First gear on the motor of a small toy drive.

- Motor shaft: steel, Ø2, knurled, reaching 8.6 mm from the motor's face. A boss round it is 1.7 mm high.
- Mating wheel: nylon, 36 teeth, module 0.6, profile shift -0.3, 13.9 mm away, between 2.1 and 4.9 mm from the motor's face.
- Reduction: 3.6:1.
- Speed 20,000 rpm; stall torque 24.5 mN m.
- It must run quietly and must not slip on the shaft.
- 100,000 a year.

The ratio asks for 10 teeth, few enough for a standard 20° cutter shape to weaken their roots. A profile shift of +0.3 removes most of the undercut and matches the wheel's -0.3. It leaves 1.45 mm of material between bore and tooth root.

I mould it in acetal, which is quieter than brass at 20,000 rpm and runs well against nylon. At stall a tooth carries 24.5 / 3 = 8.2 N.

The bore is 1.95 mm, pressed over the knurl, with a lead-in on the motor's side. The wheel is only 2.8 mm wide, but the pinion is 4.5 mm long, since the extra length holds it on the shaft. It starts 2 mm from the motor's face and clears the boss by 0.3 mm.

The model, in CadQuery:

```python
"""Pinion. z runs along the motor shaft, away from the motor, whose face lies at z = 29.8."""

import math
import cadquery as cq

BOX_MODULE = 0.6
PINION_TEETH = 10
SHIFT = 0.3
PINION_Y = (31.8, 36.3)


def sin(angle):
    return math.sin(math.radians(angle))


def cos(angle):
    return math.cos(math.radians(angle))


def tan(angle):
    return math.tan(math.radians(angle))


def polar(radius, angle):
    return radius * cos(angle), radius * sin(angle)


def teeth_between(z0, z1, module, teeth, shift=0.0):
    """Involute teeth of 20 degrees, with a tooth on the x axis and the root inside the base circle."""
    pitch = module * teeth / 2
    base, root, tip = pitch * cos(20), pitch + module * (shift - 1.25), pitch + module * min(shift + 1, 1.2)

    def involute(r):
        return math.degrees(math.sqrt(max((r / base) ** 2 - 1, 0)) - math.acos(min(base / r, 1)))

    half = math.degrees((module * (math.pi / 2 + 2 * shift * tan(20)) - 0.02) / (2 * pitch)) + involute(pitch)
    flank = [(r, half - involute(r)) for r in (base + (tip - base) * f for f in (0, 0.15, 0.4, 0.7, 1))]
    step = 360 / teeth
    outline = cq.Workplane("XY", origin=(0, 0, z0)).moveTo(*polar(root, -half))
    for middle in (k * step for k in range(teeth)):
        rise, fall = ([polar(r, middle + way * a) for r, a in flank] for way in (-1, 1))
        outline = (
            outline.lineTo(*rise[0])
            .spline(rise[1:], includeCurrent=True)
            .lineTo(*fall[-1])
            .spline(fall[-2::-1], includeCurrent=True)
            .lineTo(*polar(root, middle + half))
            .lineTo(*polar(root, middle + step - half))
        )
    return outline.close().extrude(z1 - z0)


pinion = (
    teeth_between(*PINION_Y, BOX_MODULE, PINION_TEETH, SHIFT)
    .faces(">Z")
    .workplane()
    .hole(1.95)
    # lead-in at the mouth of the bore
    .faces("<Z")
    .edges("%CIRCLE")
    .chamfer(0.3)
)

result = pinion
```
